Each end of a robot's three drive belts lies teeth down in a grooved bed, and this cap keeps the teeth from climbing out. The belt is 30 mm wide in a 32 mm channel between two lands, each 11 mm wide and at least 40 mm long; its back stands 0.2 mm above them. Four M5 screws sit on the lands, 24 mm apart along the belt and 42 mm across it. The belt pulls with up to 1.3 kN on tooth flanks that lean about 20 degrees, and the same cap should suit all six ends, which makes 1,200 a year.

The flanks turn the 1.3 kN pull into a lift of 1,300 x tan 20° = 470 N, which the cap must hold down across the channel. A flat plate does it: 40 x 54 mm, 5 mm thick, with 3 mm corners, laser-cut from S235, tumbled and zinc plated.

The squeezed belt pushes harder than the lift: the thinner belts are 3.4 mm of polyurethane with a modulus of about 40 MPa, which under the cap's 30 x 40 mm gives 40 x 0.2 / 3.4 x 1,200 = 2.8 kN. With both, at most 3.3 kN, spread over the belt's width, the plate bends between its screw rows by about 0.05 mm. That leaves 0.15 mm of the 0.2 mm squeeze, so the teeth stay fully in their grooves. The stress is about 130 MPa, and S235 yields at 235 MPa.

The cap is screwed down metal to metal on the lands, so the lands set the squeeze and not the fitter's torque. Four 5.5 mm holes sit on a centred 24 x 42 mm pattern, so it fits either way round and either face up.

CAD program (FreeCAD, mm):

```python
"""Belt cap."""

import FreeCAD as App
import Part
from FreeCAD import Vector

CLEARANCE = {3: 3.4, 4: 4.5, 5: 5.5, 6: 6.6, 8: 9, 10: 11, 12: 13.5}
GRIP_W = 54
GRIP_HOLES = (24, 42)
BELT_CAP_L = 40
BELT_CAP_T = 5


def span(middle, size):
    return middle - size / 2, middle + size / 2


def extent(ends):
    return ends[-1] - ends[0]


def slab(xs, ys, depth, radius):
    """A box with rounded upright edges."""
    box = Part.makeBox(extent(xs), extent(ys), extent(depth), Vector(xs[0], ys[0], depth[0]))
    upright = [e for e in box.Edges if e.BoundBox.ZLength > extent(depth) / 2]
    return box.makeFillet(radius, upright)


cap = slab(span(0, BELT_CAP_L), span(0, GRIP_W), (0, BELT_CAP_T), 3)
holes = [
    Part.makeCylinder(CLEARANCE[5] / 2, BELT_CAP_T + 2, Vector(x, y, -1))
    for x in span(0, GRIP_HOLES[0])
    for y in span(0, GRIP_HOLES[1])
]
cap = cap.cut(holes)

result = cap
Part.show(result)
```
